When a breaker trips, a tension spring at each pole pulls the contacts open. The spring's upper end needs an anchor on the frame's sloping back wall. All positions are from the point where the spring's upper loop hangs, at the middle of its wire.

1. The spring hangs straight down. Its wire is 4 mm, its coil 22 mm outside, and its loop 14 mm inside.
2. It pulls with 330 N when open and 610 N when closed, and changes between them 20,000 times.
3. The wall runs down and back, 19.6° from the vertical. Its face has two 6.6 mm holes for through screws: one 24.5 mm above and 3.9 mm behind the point, the other 39.6 mm above and 1.5 mm in front.
4. The coil must not rub on the wall.
5. A shaft of 17.5 mm radius turns 31 mm in front of the point and 29 mm below it, with a hub of 22 mm radius on each side of the spring. The two hubs are 25 mm apart, and the coil hangs between them.

Three per breaker, so 2,400 a year.

The spring must hang about 12 mm off a sloping wall. A strip with a single bend reaches that point: its upper part lies flat on the wall and takes two M6 screws, and its lower part leans forward to the spring.

It is laser cut from 4 mm S235, 19 mm wide, folded and zinc plated.

The tab bends 37.6° out of the wall's plane and ends up 18° from the vertical. The spring therefore pulls mostly along it. The pull passes at most 5 mm from the middle of the sheet at the bend, which gives 610 N x 5 mm / (19 x 4² / 6 mm³) = 60 N/mm². That is about a quarter of the yield strength, a fair margin for 20,000 changes of load.

The eye is 6.5 mm, so the 4 mm wire threads through easily, and 4.75 mm of metal remains below it for the loop to reach round. Where the coil begins, it is already about 7 mm clear of the wall.

The part in CadQuery (millimetres):

```python
"""Spring hook. Lies on the inside of the sloping wall; drawn about the eye in its tab."""

import math
import cadquery as cq


def arm(centre, length, angle):
    return centre[0] + length * math.cos(math.radians(angle)), centre[1] + length * math.sin(math.radians(angle))


def heading(start, end):
    return math.degrees(math.atan2(end[1] - start[1], end[0] - start[0])) % 360


def seen_from(centre, point):
    return point[0] - centre[0], point[1] - centre[1]


O = (0, 0)
RIGHT = (1, 0, 0)
SKIN, PLATE = 3, 4
DECK_Z = 120
SHOULDER_Z = 272
WALL_Y = 164
KNEE_Y = 218
SLOPE = heading((WALL_Y, SHOULDER_Z), (KNEE_Y, DECK_Z))
OPENING_SPRING_PIN, OPENING_SPRING_TOP = (172, 78), 205
HOOK_TAB_ANGLE = 252
HOOK_SCREWS = [arm((WALL_Y, SHOULDER_Z), down, SLOPE) for down in (28, 44)]

top = (OPENING_SPRING_PIN[0], OPENING_SPRING_TOP)
screws = [seen_from(top, arm(spot, SKIN, SLOPE - 90)) for spot in HOOK_SCREWS]
eye = arm(O, PLATE / 2, HOOK_TAB_ANGLE + 90)

# The heel is where the line of the screws meets the face of the tab
dy, dz = seen_from(screws[0], eye)
tab_y, tab_z = arm(O, 1, HOOK_TAB_ANGLE)
bend = SLOPE - HOOK_TAB_ANGLE
heel = arm(screws[0], (dy * tab_z - dz * tab_y) / -math.sin(math.radians(bend)), SLOPE)
inner_heel = arm(heel, PLATE / math.cos(math.radians(bend / 2)), HOOK_TAB_ANGLE + bend / 2 - 90)

tab_end = arm(eye, 8, HOOK_TAB_ANGLE)
wall_end = arm(screws[0], -9, SLOPE)

# The folded sheet; the inside radius is one thickness
hook = (
    cq.Workplane("YZ")
    .polyline([
        tab_end,
        heel,
        wall_end,
        arm(wall_end, PLATE, SLOPE - 90),
        inner_heel,
        arm(tab_end, PLATE, HOOK_TAB_ANGLE - 90),
    ])
    .close()
    .extrude(9.5, both=True)
    .edges(cq.selectors.NearestToPointSelector((0, *heel)))
    .fillet(2 * PLATE)
    .edges(cq.selectors.NearestToPointSelector((0, *inner_heel)))
    .fillet(PLATE)
)

# Eye for the spring
eye_plane = cq.Plane(origin=(0, 0, 0), xDir=RIGHT, normal=(0, *arm(O, 1, HOOK_TAB_ANGLE + 90)))
hook = hook.cut(cq.Workplane(eye_plane).circle(3.25).extrude((PLATE + 1) / 2, both=True))

# Screw holes
for spot in screws:
    screw_plane = cq.Plane(origin=(0, *spot), xDir=RIGHT, normal=(0, *arm(O, 1, SLOPE - 90)))
    hook = hook.cut(cq.Workplane(screw_plane).circle(3.3).extrude(PLATE + 1))

result = hook
```
